This piece carries a small camera, and the servo that tilts it, inside a panning frame. Datum: the tilt axis x, with the servo on the +x side; y points back and z up; the origin is the dome's centre.

- Frame: opening 52 wide and 56 high, 9 mm thick front to back.
- Camera board: 38 mm square, its back at y = -12, four M2 holes on a 34 mm square. Behind it stand a connector (x -11 to -3, z 7 to 11, 5 mm deep) and two screw heads at x = 0, z = ±10.
- Servo: case 22.8 high, 12.2 deep, centred at z = -5.3. Its ears rest at x = 11, with screws at z = 8.6 and -19.2. It goes in from behind with its lead attached.
- A 4 mm pin at x = -30 to -14 forms the other pivot.
- Tilt 65 degrees each way; servo stall 0.18 N m. About 40 g moves.
- Dry air; 60 a year.

Camera, servo and pin each need a face in a different direction, close together. Printed in PA12 that is one light piece; milled, it would take several set-ups.

The base is a 40 mm square plate, 2.4 mm thick, at y = -9. Four 6 mm posts hold the camera 3 mm in front of it. A window of 18 x 26 mm clears the connector and the screw heads.

The servo's wall is 6 mm thick and ends at x = 11 under the ears. Its cut-out is 0.5 mm larger than the case and open at the back, so the servo slides in with its lead on. At stall its two screws, 27.8 mm apart, feel 0.18 / 0.0278 = 6.5 N.

On the other side a 9 mm boss, 7 mm long, has a 4.03 mm bore, reamed for the pin to be bonded in. All screw holes are 1.7 mm for thread-forming screws, so no inserts add weight. The farthest corner swings at 24 mm, inside the frame's 28.

The part in OpenSCAD (millimetres):

```openscad
// Camera cradle.

$fn = 96;

FRAME_W = 61;
FRAME_T = 9;
FRAME_BAR = 4.5;
TILT_SEAT_D = 4.03;
SERVO_L = 22.8;
SERVO_W = 12.2;
SERVO_UP = 6.8;
SERVO_AXIS = 6.1;
SERVO_EARS = 32.3;
SERVO_HOLE_PITCH = 27.8;
SERVO_COLLAR_H = 4;
SPLINE_H = 3;
SPLINE_GRIP = 2.5;
HORN_H = 3.7;
SERVO_MID = SERVO_AXIS - SERVO_L / 2;
SERVO_HOLES = [for (side = [-1, 1]) SERVO_MID + side * SERVO_HOLE_PITCH / 2];
SERVO_REACH = SERVO_UP + SERVO_COLLAR_H + SPLINE_H - SPLINE_GRIP;  // from the ears to the horn
SERVO_WINDOW = [SERVO_L + 0.5, SERVO_W + 0.5];
TILT_SERVO_X = FRAME_W / 2 - FRAME_BAR - SERVO_REACH - HORN_H;
CAMERA_HOLE_PITCH = 34;
CAMERA_Y = -12;
CRADLE_W = 40;
CRADLE_FRONT = -9;
CRADLE_T = 2.4;
CRADLE_POST_D = 6;
CRADLE_WINDOW = 26;
CRADLE_WALL = 6;
CRADLE_BOSS_L = 7;
CRADLE_PILOT_D = 1.7;  // for thread-forming screws
CRADLE_BACK = SERVO_W / 2;
CAMERA_HOLES = [for (u = [-1, 1], v = [-1, 1]) [u, v] * CAMERA_HOLE_PITCH / 2];
eps = 0.01;

module rounded_rectangle(w, h, r) {
    hull()
        for (x = [-1, 1], y = [-1, 1])
            translate([x * (w / 2 - r), y * (h / 2 - r)])
                circle(r);
}

// a through hole along +x
module hole_x(d, at, depth) {
    translate(at)
        rotate([0, 90, 0])
            translate([0, 0, -eps])
                cylinder(d = d, h = depth + 2 * eps);
}

module plate() {
    translate([0, CRADLE_FRONT + CRADLE_T, 0])
        rotate([90, 0, 0]) {
            linear_extrude(CRADLE_T)
                difference() {
                    rounded_rectangle(CRADLE_W, CRADLE_W, CRADLE_POST_D / 2);
                    translate([-4, 0])
                        rounded_rectangle(CRADLE_WINDOW - 8, CRADLE_WINDOW, 2);
                }
            // the camera's posts
            for (p = CAMERA_HOLES)
                translate(p)
                    cylinder(d = CRADLE_POST_D, h = CRADLE_FRONT + CRADLE_T - CAMERA_Y);
        }
}

// the servo's wall, open at the back, where the servo slides in with its lead on
module servo_wall() {
    translate([TILT_SERVO_X - CRADLE_WALL, 0, 0])
        rotate([90, 0, 90])
            linear_extrude(CRADLE_WALL)
                difference() {
                    translate([(CRADLE_FRONT + CRADLE_BACK) / 2, SERVO_MID])
                        rounded_rectangle(CRADLE_BACK - CRADLE_FRONT, SERVO_EARS + 2, 2);
                    translate([0, SERVO_MID])
                        square([SERVO_WINDOW[1], SERVO_WINDOW[0]], center = true);
                }
}

// the pivot's boss
module pivot_boss() {
    translate([-CRADLE_W / 2, 0, 0])
        rotate([90, 0, 90])
            linear_extrude(CRADLE_BOSS_L) {
                circle(d = FRAME_T);
                translate([CRADLE_FRONT, -FRAME_T / 2])
                    square([-CRADLE_FRONT, FRAME_T]);
            }
}

difference() {
    union() {
        plate();
        servo_wall();
        pivot_boss();
    }
    hole_x(TILT_SEAT_D, [-CRADLE_W / 2, 0, 0], CRADLE_BOSS_L);
    for (z = SERVO_HOLES)
        hole_x(CRADLE_PILOT_D, [TILT_SERVO_X - CRADLE_WALL, 0, z], CRADLE_WALL);
    for (p = CAMERA_HOLES)
        translate([p[0], CRADLE_FRONT + CRADLE_T + eps, p[1]])
            rotate([90, 0, 0])
                cylinder(d = CRADLE_PILOT_D, h = CRADLE_FRONT + CRADLE_T - CAMERA_Y + 2 * eps);
}
```
